Inside an oil-filled drum, cooling water must cross from front to back beneath the winding. Take the drum's axis at the tank floor as datum: the water enters and leaves through stainless necks of 18 mm bore and 24.6 mm outside, which end at y = -438 and +438 mm on x = 0, 32 mm above the floor. A bore tube of 152 mm radius blocks the middle, the winding's underside is 50 mm up, and its 22 mm hexagonal feet stand at radii 174 and 408 mm, at 45° and every 60° from there. The water is hard, at 3 bar, the oil reaches 85 °C, and one is needed in each of 60 drums a year.

A straight run would hit the bore tube, so the tube goes round it on one side. It is 304, 22 × 2: the 18 mm bore carries on from the necks without a step, the metal resists the water, and it can be TIG welded to the necks. At 3 bar the wall sees under 2 MPa.

From each neck it runs inward, turns through a 60 mm bend and joins a half circle of 250 mm radius, centred at x = 105. That path passes between the inner and outer feet, with over 30 mm to the nearest. In height it keeps 7 mm below the winding and 21 mm above the floor.

One bent length has no joint between its ends; the only joints between water and oil are the two end welds, which lie in the oil, 2 mm inside the shell. The long curve also lets the ends spring a little to meet the shell.

CAD program (CadQuery, mm):

```python
"""Water loop. The water from the cooler runs on through this tube under the winding, and leaves at the back.
The origin is on the drum's axis, 32 above the tank floor, at the height of the tube's centreline"""

import cadquery as cq

DRUM_R, SHELL_T = 460, 20
SOCKET_NECK_L = SHELL_T + 2
LOOP_D, LOOP_WALL, LOOP_R, LOOP_BEND, LOOP_RUN = 22, 2, 250, 60, 45
LOOP_END = DRUM_R - SOCKET_NECK_L  # the loop springs to suit the shell

x = LOOP_BEND + LOOP_RUN
path = (
    cq.Workplane("XY")
    .moveTo(0, -LOOP_END)
    .lineTo(0, -LOOP_R - LOOP_BEND)
    .tangentArcPoint((LOOP_BEND, LOOP_BEND))
    .lineTo(x, -LOOP_R)
    .threePointArc((x + LOOP_R, 0), (x, LOOP_R))
    .lineTo(LOOP_BEND, LOOP_R)
    .tangentArcPoint((-LOOP_BEND, LOOP_BEND))
    .lineTo(0, LOOP_END)
    .wire()
)

result = (
    cq.Workplane("XZ", origin=(0, -LOOP_END, 0))
    .circle(LOOP_D / 2)
    .circle(LOOP_D / 2 - LOOP_WALL)
    .sweep(path)
)
```
